- Body of a large robot joint. It holds the drive and turns the arm's line through a right angle.
- Datum: the seam plane, 0.5 mm before the open front face, and the joint's axis.
- Gear, 110 mm across, with a 5 mm plate behind it: they end 35 mm in. Twelve M4 × 35 on a 102 mm circle, heads seated at 8 mm.
- Motor stator 85 × 18 mm, glued in, from 41.5 mm.
- Brake plate: face at 68 mm, pilot for an 82.6 mm bore, six M3 on a 95 mm circle at 0, 60, 115, 165, 235 and 300°.
- Next link, at 0°: its axis 74 mm up, its end face 74 mm out. Spigot 110 mm, 12 mm long, twelve radial M4 countersunk screws 5.3 mm from that face, under a band 2 thick, in a rebate 10.6 wide. A 4 mm pin in the spigot, also 5.3 mm from that face and on the side away from the front, sets the angle.
- Slide ring over each seam, 3.5 mm wide, 118.7 mm inside and 122 mm outside: it laps 1.5 mm of this body at the front, and 1.5 mm of the rebate at the side.
- Plastic cover, 3 mm thick, over the drive's back, on a foam gasket squeezed to 1.4 mm. Two M3 screws in its seam, 62 mm apart, and a radial one at 180°, 51 mm up. Neighbouring barrels are 122 mm across.
- Torque up to 204 N m. Splashes.
- 1,500 a year.

At 1,500 a year a hollow right-angle body pays for a metal die, and a sand core forms the hollow behind the motor. So it is gravity die cast in A356, then bored, drilled and painted. The cast skin is 4.5 mm thick.

The 204 N m reach the shoulder through twelve screws: 204 / 0.051 / 12 = 333 N each. Each has 8 mm of thread in the aluminium, twice its diameter.

The gear would jam in a long close bore. The way in is therefore 110.6 mm wide, and only the last 11 mm or so narrow to 110.08 mm. The stator's seat is 85.05 mm, which leaves a film for the glue.

Behind the gear the body steps in to a sleeve 115.6 mm across, so the 3 mm cover laps it and ends flush with the barrel. The cover's seam slopes at 40°, which opens the drive from above and behind. The side bore stops the spigot on a shoulder, and a slot in its rim takes a pin that sets the angle.

The model, in build123d:

```python
"""Arm housing. z = 0 is the seam plane, 0.5 mm before the open front face; the drive lies toward +z, the next link toward +x."""

import math
from types import SimpleNamespace as Sizes
from build123d import *

SEAM_GAP, CROTCH = 0.5, 5  # between two barrels; radius inside the corner of a housing
WALL, CAP_WALL = 4.5, 3
PLAY = 0.08
BOND = 0.05
LEAD_IN = 0.5
RELIEF = 0.6
END_PLAY, RUNNING_GAP = 0.1, 0.5  # beside a snap ring or collar; between faces that turn past each other
CAP_SLANT, CAP_RISE = 40, 0.27  # the cap's seam, and its height over the branch axis in barrel radii
LUG_D = 10
LUG_DEPTH = 10
SLIDE_W = 3.5  # the thin grey ring that lies over each seam
SLIDE_TOP = (SEAM_GAP + SLIDE_W) / 2
PLATE_T = 3
BOARD_T = 1.6
GEAR_SCREWS = 12
PILLAR_ANGLES = (60, 165, 300)
PLATE_ANGLES = (0, 115, 235)
RING_T = 5
RING_GAP = 1.4
BRIDGE_T = 2
POST = 8
PITCH = {2.5: 0.45, 3: 0.5, 4: 0.7, 6: 1, 8: 1.25, 10: 0.75}
CLEARANCE = {2.5: 2.9, 3: 3.4, 4: 4.5, 6: 6.6, 8: 9}
FLAT_HEIGHT = {3: 1.65, 4: 2.2}
SINK = 0.1
LARGE_RING = Sizes(d=56, pairs=64, pole=1.28, chip="iC-MU")
MIDDLE_RING = Sizes(d=35, pairs=32, pole=1.5, chip="iC-MU150")
SMALL_RING = Sizes(d=30, pairs=32, pole=1.28, chip="iC-MU")
ARM = Sizes(
    name="Arm", r=61, axis=74, branch=74, tail_z=51, lug=(55, 31),
    band=10.6, band_t=2, slide_play=0.7,  # the white cover of the rim screws
    # back of the hood, in barrel radii from where the axes cross, and how full the section is there
    hood=[(-1, -0.8, 2), (-1, -0.5, 2), (-1, -0.2, 2), (-1, 0.1, 2), (-0.99, 0.4, 2), (-0.96, 0.68, 2.05), (-0.84, 0.88, 2.2),
          (-0.57, 0.96, 2.6), (-0.26, 1, 3.05), (0.05, 1.04, 3.3), (0.35, 1.06, 3.15), (0.6, 1.05, 2.65), (0.8, 1.02, 2.2), (0.95, 1, 2.03)],
    spigot=110, deep=12, m=4, rim_screw=12, rim_z=5.3, rim_pin=10, hub=28,
    size=25, ratio=101, rated=87, peak=204,  # a hat-type gear of 100:1 gives 101 with its flexspline held
    gear_d=110, gear_pcd=102, screws=12, spline_d=85, out_pcd=77, cup_d=62, race_d=88.6, brim_d=88, o_ring=(66, 1.5), hat_ring=(90, 1.5),
    flange_z=0, spline_z=-4, cam_z=-1, cam_h=9, race_z=8, hat_z=26.7, seat_z=30, pilot_z=24, shoulder=35, gear_screw=35, out_screw=12, out_sunk=4.2,
    shaft=30, shaft_bore=21, flats=26, nose=28, tube=17, tube_bore=13, tube_end=16, tube_flat=7.5, clip=(26.6, 1.5), land=2.4,
    bearing=(42, 7), tube_bearing=(23, 4), seal=(47, 7), nose_seal=(23, 3),  # outer diameter and width
    front_bearing=26.5, rear_bearing=66, snap_t=1.5, snap_w=2.3, shaft_groove=29.2, bore_groove=43.2, stack_z=41.5, rotor_z=39.5,
    wave=Sizes(room=42, d=41.6, bore=35, t=0.5, high=2, free=4, newtons=75),
    motor_d=85, stack=18, coil=5.5, coil_rim=2.2, gap_d=63, rotor_bore=51, deck=68, deck_bore=82.6, lead_r=38.6, lead_d=5.4, lead_hole=6,
    plate_d=104, plate_pcd=95, brake_d=71, brake_h=16, brake_hub=34, brake_pcd=62, brake_m=3, brake_screw=16, pillar=30, board_flat=32,
    motor_ring=LARGE_RING, output_ring=MIDDLE_RING, set_angles=(115, 180), grommet=10, bundle=3.2, motor_pins=dict(U=1, V=2, W=3),
    sockets=dict(tube=(-32, -11, 90), branch=(0, 35, 0), motor=(-21, -29.5, 0), brake=(24, 20, 0), thermistor=(27, -6, 90)))  # on the drive board
WRIST = Sizes(
    name="Wrist", r=40, axis=59.5, branch=51.5, tail_z=45, lug=(33, 20),
    band=9, band_t=1.2, slide_play=0.4,  # the white cover of the rim screws
    hood=[(-1, -0.8, 2), (-1, -0.5, 2), (-1, -0.2, 2), (-1, 0.12, 2), (-1, 0.45, 2), (-0.98, 0.78, 2.02), (-0.87, 1.03, 2.15),
          (-0.58, 1.13, 2.55), (-0.26, 1.17, 3.05), (0.05, 1.2, 3.3), (0.35, 1.21, 3.1), (0.6, 1.17, 2.55), (0.82, 1.06, 2.15), (0.98, 1.01, 2.02)],
    spigot=71, deep=9, m=3, rim_screw=8, rim_z=4.5, rim_pin=6, hub=28,
    size=17, ratio=-100, rated=24, peak=54,  # a cup-type set, whose output turns against the motor; a housed unit of this size would fill the barrel
    gear_d=72, gear_pcd=57, screws=8, spline_d=58, out_pcd=52, cup_d=42.9, o_ring=(45, 0.8),
    flange_z=-1, spline_z=-4.5, cam_z=17, cam_h=6.2, race_z=2.5, seat_z=23.5, pilot_z=25, shoulder=31, gear_screw=10, out_screw=6, out_sunk=2.2,
    shaft=20, shaft_bore=13, flats=17.5, nose=19, tube=10, tube_bore=7, tube_end=9, tube_flat=4.3, clip=(18, 1.2), land=1.6,
    bearing=(27, 4), tube_bearing=(15, 4), nose_seal=(15, 3),
    front_bearing=26, rear_bearing=52.1, snap_t=1.2, snap_w=1.75, shaft_groove=19.2, bore_groove=27.8, stack_z=32.5, rotor_z=31.5,
    wave=Sizes(room=28, d=27.6, bore=23, t=0.3, high=1.4, free=3.4, newtons=40),
    motor_d=50, stack=14, coil=4, coil_rim=1.6, gap_d=35, rotor_bore=26, deck=53.5, deck_bore=48.6, lead_r=22.4, lead_d=3, lead_hole=4.4,
    plate_d=66, plate_pcd=58, brake_d=40, brake_h=12, brake_hub=22.5, brake_pcd=33.5, brake_m=2.5, brake_screw=12, pillar=20, board_flat=20,
    motor_ring=MIDDLE_RING, output_ring=SMALL_RING, set_angles=(135, 225), grommet=6, bundle=2.3, motor_pins=dict(U=1, V=4, W=5, NTC=3, GND=6),
    sockets=dict(tube=(-22, -7, 90), branch=(2, 23, 0), motor=(-10, -23, 0), brake=(16, 14, 0)))
for j in (ARM, WRIST):
    j.neck, j.rebate = j.r + CROTCH, j.r - j.band_t  # where the skin ends along the branch; radius under a band
    j.sleeve = j.r - CAP_WALL - 0.2  # radius of the motor's sleeve under the cap
    j.cam_top, j.tip_z, j.rotor_top = j.cam_z + j.cam_h, j.cam_z - j.clip[1] - j.land, j.rotor_z + j.stack + 4
    j.hub_z, j.gear_room = -j.deep - BRIDGE_T, j.gear_d + PLAY * (j is ARM)
    j.snap_z, j.bearing_floor = j.front_bearing - j.snap_t, j.front_bearing + j.bearing[1] + END_PLAY
    j.brake_z = j.rear_bearing + j.bearing[1] + j.wave.high
    j.disc_z, j.brake_head = j.brake_z + j.brake_h - 4, j.brake_z + j.brake_screw - 2 * j.brake_m + 0.5
    j.flats_z, j.board_z = j.disc_z - 3, j.deck + PLATE_T + j.pillar
    j.shaft_end, j.output_ring_z, j.bridge_z = j.board_z - RING_GAP, j.board_z + BOARD_T + RING_GAP, j.board_z + BOARD_T + POST
    j.ring_z = j.shaft_end - RING_T
    j.tube_bearing_z = j.ring_z - j.tube_bearing[1]
SNAP_LAND = 1.5
ARM.seal_z, ARM.gear_head, ARM.tube_seat = ARM.snap_z - SNAP_LAND - ARM.seal[1], ARM.race_z, (-ARM.deep, ARM.tip_z - RUNNING_GAP)
WRIST.gear_head, WRIST.tube_seat = WRIST.seat_z + WRIST.m + 0.3, (1, 8)
UP = (Align.CENTER, Align.CENTER, Align.MIN)
DOWN = (Align.CENTER, Align.CENTER, Align.MAX)


def outline(corners, plane=Plane.XZ):
    """A closed sketch. A corner's third number is a radius or, if negative, a chamfer."""
    with BuildSketch(plane) as sketch:
        Polygon(*[c[:2] for c in corners], align=None)
        for x, y, size in (c for c in corners if len(c) == 3):
            corner = sketch.vertices().sort_by_distance((x, y, 0))[0]
            fillet(corner, size) if size > 0 else chamfer(corner, -size)
    return sketch.sketch


def ring(bore, outer, z0, z1, edge=0):
    """The section of a plain ring, with chamfers if an edge is given."""
    corners = [(bore / 2, z0), (outer / 2, z0), (outer / 2, z1), (bore / 2, z1)]
    return outline([(*c, -edge) if edge and c[0] else c for c in corners])


def turn(angle):
    return Rot(0, 0, angle)


def spaced(count):
    return [(k + 0.5) * 360 / count for k in range(count)]


def circle_of(pcd, angles, z, facing=1):
    return [turn(a) * Pos(pcd / 2, 0, z) * Rot(0 if facing > 0 else 180, 0, 0) for a in angles]


def radial(r, angles, z):
    return [turn(a) * Pos(r, 0, z) * Rot(0, 90, 0) for a in angles]


def plain(places, d, depth, **more):
    return [(p, dict(d=d, depth=depth, **more)) for p in places]


def tapped(places, m, length):
    return plain(places, round(m - PITCH[m], 2), round(length + 2 * PITCH[m] + 0.3 * m, 1), tap=m, tap_depth=length, pitch=PITCH[m])


def sunk(places, m, depth):
    return plain(places, CLEARANCE[m], depth, countersink=round(m + 2 * (FLAT_HEIGHT[m] + SINK), 1))


def cutters(holes):
    """What drill, tap, reamer and countersink take out, below each hole's place."""
    tools, above = [], 0.15
    for place, h in holes:
        r = h.get("ream", h["d"]) / 2
        side = [(r, above)]
        if "tap" in h:
            side = [(h["tap"] / 2, above), (h["tap"] / 2, -h["tap_depth"]), (r, -h["tap_depth"])]
        if "countersink" in h:
            side = [(h["countersink"] / 2 + above, above), (r, r - h["countersink"] / 2)]
        if "counterbore" in h:
            side = [(h["counterbore"][0] / 2, above), (h["counterbore"][0] / 2, -h["counterbore"][1]), (r, -h["counterbore"][1])]
        with BuildPart() as tool:
            revolve(outline([(0, above), *side, (r, 0.6 * r - h["depth"]), (0, -h["depth"])]), Axis.Z)
        tools.append(place * tool.part.solid())
    return tools


def branch(j):
    """The end of a housing's branch, z outward."""
    return Location(Plane((j.branch, 0, j.axis), x_dir=(0, 0, 1), z_dir=(1, 0, 0)))


def cap_seam(j, lift=0):
    return Pos(0, 0, j.axis + CAP_RISE * j.r) * Rot(0, -CAP_SLANT, 0) * Pos(0, 0, lift)


def rim_screws(j, at=Pos(), r=None):
    return [at * p for p in radial(r or j.rebate, spaced(j.screws), -j.rim_z)]


def rim_holes(j, at=Pos()):
    return sunk(rim_screws(j, at), j.m, j.r - j.spigot / 2 + 1)


def rim_slot(j):
    return j.rim_z + j.m / 2 + 0.5


def rim_cuts(j, at):
    """The rebate of a band, and the slot for the spigot's pin."""
    with BuildPart() as cuts:
        revolve(ring(2 * j.rebate, 2 * j.neck, -j.band, 0), Axis.Z)
        with Locations((j.rebate, 0)):
            Box(2 * (j.r - j.spigot / 2), j.m, rim_slot(j), align=DOWN)
    return at * cuts.part


def rim_bore(j):
    """The bore that takes a spigot, and the shoulder that it stops on."""
    r = j.spigot / 2
    return [(0, 0), (r + LEAD_IN, 0), (r, -LEAD_IN), (r, -j.deep), (0, -j.deep)]


def fan_section(j, r, back, up, full, drop=0):
    """A section in the plane through the inside corner and a point of the back; full: 2 is an ellipse, 3 is squarer."""
    pivot = Vector(j.neck, 0, j.axis - j.neck)
    way = Vector(back, 0, j.axis + up) - pivot
    far, way = way.length, way.normalized()
    widest = j.neck / (way.X ** 8 + way.Z ** 8) ** (1 / 8)
    centre, steps, halves = pivot + way * widest - Vector(0, 0, drop), 16, []
    for high, n, side in ((far - widest, full, 1), (j.neck - r - widest, 2, -1)):
        turns = [(math.cos(k * math.pi / steps), math.sin(k * math.pi / steps)) for k in range(steps + 1)]
        points = [centre + (way * high * s + Vector(0, side * r * c, 0)) / (abs(c) ** n + abs(s) ** n) ** (1 / n) for c, s in turns]
        halves.append(Edge.make_spline(points, [way * high * t * math.pi / steps for t in (1, -1)], parameters=list(range(steps + 1)), scale=False))
    return Wire(halves)


def skin(j, rows, wall=0, start=SEAM_GAP):
    """One loft from the barrel's seam round the corner to the branch's band; with a wall, the room inside."""
    r, straight = j.r - wall, j.axis - j.neck - start
    backs = [(-r, -j.neck, 2), *[(x * r, z * r, n) for x, z, n in rows], (j.neck, r, 2)]
    backs = [(*back, straight * max(0, 1 - k / 4) ** 2) for k, back in enumerate(backs)]
    backs.insert(1, [(a + b) / 2 for a, b in zip(*backs[:2])])  # keeps the barrel straight beside its seam
    return Solid.make_loft([fan_section(j, r, *back) for back in backs])


def lugs(j, z=0):
    return [Pos(j.lug[0], side * j.lug[1], z) for side in (1, -1)]


def housing_body(j):
    with BuildPart() as body:
        add(skin(j, j.hood))
        split(bisect_by=Plane(cap_seam(j)), keep=Keep.BOTTOM)
        revolve(ring(0, 2 * j.sleeve, j.shoulder, j.deck), Axis.Z)
        with Locations(branch(j)):
            Cylinder(j.rebate, j.branch - j.neck, align=DOWN)
    return body.part


def housing_room(j):
    """The cast hollow behind the motor and in the branch."""
    with BuildPart() as cap_lugs:
        with BuildSketch(Plane(cap_seam(j))):
            with Locations(*[p * Pos(LUG_D, 0) for p in lugs(j)]):
                SlotCenterToCenter(2 * LUG_D, LUG_D)
        extrude(amount=-LUG_DEPTH)
    with BuildPart() as room:
        add(skin(j, j.hood, WALL))
        split(bisect_by=Plane(branch(j)).offset(-j.deep - 3), keep=Keep.BOTTOM)
        with Locations(branch(j)):
            Cylinder(j.spigot / 2 - 3, j.deep + 5, align=DOWN)
        revolve(outline([(0, 0), (j.r, 0), (j.r, j.shoulder + 3), (j.sleeve, j.shoulder + 7), (j.sleeve, j.deck), (0, j.deck)]), Axis.Z, mode=Mode.SUBTRACT)
        with Locations((-j.r / 2, 0, 0)):
            Box(2 * j.r, 2 * j.r, j.deck, align=UP, mode=Mode.SUBTRACT)
        add(cap_lugs.part, mode=Mode.SUBTRACT)
    return room.part


def housing_bore(j):
    """A wide way to the gear's short pilot, seat of the stator, pilot of the brake plate."""
    way, pilot, seat = (j.gear_d + RELIEF) / 2, j.gear_room / 2, (j.motor_d + BOND) / 2
    return [(0, 0), (way + SEAM_GAP + LEAD_IN, 0), (way, SEAM_GAP + LEAD_IN), (way, j.pilot_z), (pilot, j.pilot_z + way - pilot), (pilot, j.shoulder),
            (seat, j.shoulder, -LEAD_IN), (seat, j.stack_z + j.stack), (j.deck_bore / 2, j.stack_z + j.stack), (j.deck_bore / 2, j.deck), (0, j.deck)]


def housing_holes(j):
    return (rim_holes(j, branch(j)) + tapped(circle_of(j.gear_pcd, spaced(GEAR_SCREWS), j.shoulder, -1), j.m, round(j.gear_head + j.gear_screw - j.shoulder + 1.2, 1))
            + tapped(circle_of(j.plate_pcd, PLATE_ANGLES + PILLAR_ANGLES, j.deck) + [cap_seam(j) * p for p in lugs(j)] + radial(j.sleeve, [180], j.tail_z), 3, 6))


j = ARM

with BuildPart() as part:
    add(housing_body(j))
    add(housing_room(j), mode=Mode.SUBTRACT)
    revolve(outline(housing_bore(j)), Axis.Z, mode=Mode.SUBTRACT)
    revolve(ring(2 * j.rebate, 2 * j.neck, 0, SLIDE_TOP), Axis.Z, mode=Mode.SUBTRACT)  # seat of the slide ring
    revolve(branch(j) * outline(rim_bore(j)), Axis(branch(j)), mode=Mode.SUBTRACT)
    add(rim_cuts(j, branch(j)), mode=Mode.SUBTRACT)
    add(cutters(housing_holes(j)), mode=Mode.SUBTRACT)

result = part.part
```
